We need a cage for one row of a two-row roller bearing, 40,000 a year, at a low price. It spaces 13 rollers evenly and turns with them at 400 rpm in grease.

Datum: the bearing's centre, on the axis at mid-width.
- Rollers: barrels of 18 mm diameter, 16.4 mm long, profile radius 53 mm. Their middles lie 45.68 mm from the centre on lines 12.5° from the mid-plane. Their axes are square to those lines and lean inward toward the bearing's face.
- Inner ring: 69.0 mm ground diameter near its face, which is 21.5 mm from the mid-plane. Stay inside that face.
- A loose ring, 94.6 mm across and reaching 1.8 mm from the mid-plane, floats inside the cage.
- The other row's cage starts at the mid-plane.
- Outside is a sphere of 54.7 mm radius.

Rollers go in one at a time from outside. They must stay in when the unit hangs free of the outer ring.

A drawn cup of 1.5 mm DC01 sheet suits the low price and the volume. Its wall leans 12.5°, parallel to the rollers, and opens toward a 98 mm hoop. That puts the bars just outside the roller axes, where they can hold the rollers in.

The windows are pierced along the line of contact, with 0.3 mm of play at each roller end. The seats are then milled to the barrel, with 0.2 mm of play on diameter. The bars' outer edges close 0.07 mm over the roller's belly on each side, so it snaps in and stays. This lip is small and needs a push-out test. The bars are 3.6 mm wide at their narrowest, over twice the sheet.

The hoop, 95 mm inside, gives the loose ring 0.4 mm of play. The flange lies 1.2 mm inside the bearing's face. Its 69.4 mm bore is punched, so it gets 0.4 mm of play on the inner ring. Carbonitriding hardens the rubbing faces, and blackening finishes them.

The part in FreeCAD (millimetres):

```python
"""Cage."""

from math import cos, radians, sin, sqrt, tan

import FreeCAD as App
import Part
from FreeCAD import Vector

SPHERE_R = 54.7  # outer raceway, and the profile of both inner raceways
CONTACT_ANGLE = 12.5
CLEARANCE = 0.08  # radial, ISO 5753 group C3, so that some is left on a tight, warm shaft
ROLLERS = 13  # in each row
ROLLER_D = 18
ROLLER_L = 16.4
ROLLER_CROWN_R = 53  # 3 percent under the raceways
SHEET = 1.5
FLANGE_Z = 20.3  # its outer face, from the mid-plane
FLANGE_PLAY = 0.4  # on diameter: the cage rides on its rollers, and its bore steadies it on the ground end of the inner ring
BEND_R = 1.5  # inside
CAGE_D = 98  # outside of the hoop; the bars lie just outside the pitch circle
HOOP_Z = 2  # where the hoop turns into a cone that runs along the rollers
RIM_Z = 0.1  # the two rims may touch, as they turn together
WINDOW_W, WINDOW_R = 17.6, 1.2  # between the bars before their seats are cut, and the corners
WINDOW_PLAY = 0.3  # at each end of a roller
SEAT_PLAY, SEAT_CROWN_R = 0.2, 62  # play on diameter
SIN, COS = sin(radians(CONTACT_ANGLE)), cos(radians(CONTACT_ANGLE))
PITCH = 360 / ROLLERS
WINDOWS = [(k + 0.5) * PITCH for k in range(ROLLERS)]  # round a cage, from a bar
GAP = CLEARANCE / 4 * COS  # between a roller and each raceway
ROLLER_AT = SPHERE_R - GAP - ROLLER_D / 2  # from the centre, along the line of contact
RACE_AT = ROLLER_AT - ROLLER_D / 2 - GAP + SPHERE_R  # centre of an inner raceway's profile, on the same line
FLANGE_BORE = 2 * (RACE_AT * COS - SPHERE_R) + FLANGE_PLAY
WINDOW_L = ROLLER_L + 2 * WINDOW_PLAY


def barrel_r(z, play=0, crown=ROLLER_CROWN_R):
    """Radius of a roller, or of its seat in the cage, at z from its middle."""
    return (ROLLER_D + play) / 2 - crown + sqrt(crown**2 - z**2)


def pocket(angle):
    """A roller's place in the upper row: its axis along z, the line of contact along x."""
    return (
        App.Placement(Vector(0, 0, 0), App.Rotation(Vector(0, 0, 1), angle))
        * App.Placement(Vector(0, 0, 0), App.Rotation(Vector(0, 1, 0), -CONTACT_ANGLE))
        * App.Placement(Vector(ROLLER_AT, 0, 0), App.Rotation())
    )


def make_cup(inset):
    """All that lies inside the cage's outer skin (inset 0) or its inner skin (inset SHEET)."""
    r, top = CAGE_D / 2 - inset, FLANGE_Z - inset
    knee = HOOP_Z - inset * tan(radians(CONTACT_ANGLE / 2))
    profile = [(0, RIM_Z), (r, RIM_Z), (r, knee), (r - (top - knee) * SIN / COS, top), (0, top), (0, RIM_Z)]
    face = Part.Face(Part.makePolygon([Vector(x, 0, z) for x, z in profile]))
    cup = face.revolve(Vector(0, 0, 0), Vector(0, 0, 1), 360)
    rim = [e for e in cup.Edges if e.CenterOfMass.z > top - 0.01]
    return cup.makeFillet(BEND_R + SHEET - inset, rim)


outside, inside = make_cup(0), make_cup(SHEET)
end = WINDOW_L / 2 - WINDOW_R
seat = barrel_r(end, SEAT_PLAY, SEAT_CROWN_R)

# the seats
crown = Part.Arc(Vector(seat, 0, -end), Vector(barrel_r(0, SEAT_PLAY), 0, 0), Vector(seat, 0, end)).toShape()
sides = Part.makePolygon([Vector(seat, 0, end), Vector(0, 0, end), Vector(0, 0, -end), Vector(seat, 0, -end)])
seats = Part.Face(Part.Wire([crown] + sides.Edges)).revolve(Vector(0, 0, 0), Vector(0, 0, 1), 360)

# about its roller, punched along the line of contact
window = Part.makeBox(ROLLER_D, WINDOW_W, WINDOW_L, Vector(-ROLLER_D / 2, -WINDOW_W / 2, -WINDOW_L / 2))
corners = [e for e in window.Edges if abs(e.tangentAt(e.FirstParameter).x) > 0.9]
window = window.makeFillet(WINDOW_R, corners).fuse(seats)

cage = outside.cut(inside).cut(Part.makeCylinder(FLANGE_BORE / 2, FLANGE_Z + 1))
# turn the seam of the round faces into a window, so that it splits no bar
cage = cage.rotated(Vector(0, 0, 0), Vector(0, 0, 1), WINDOWS[0])
for angle in WINDOWS:
    punch = window.copy()
    punch.Placement = pocket(angle)
    cage = cage.cut(punch)

result = cage
Part.show(result)
```
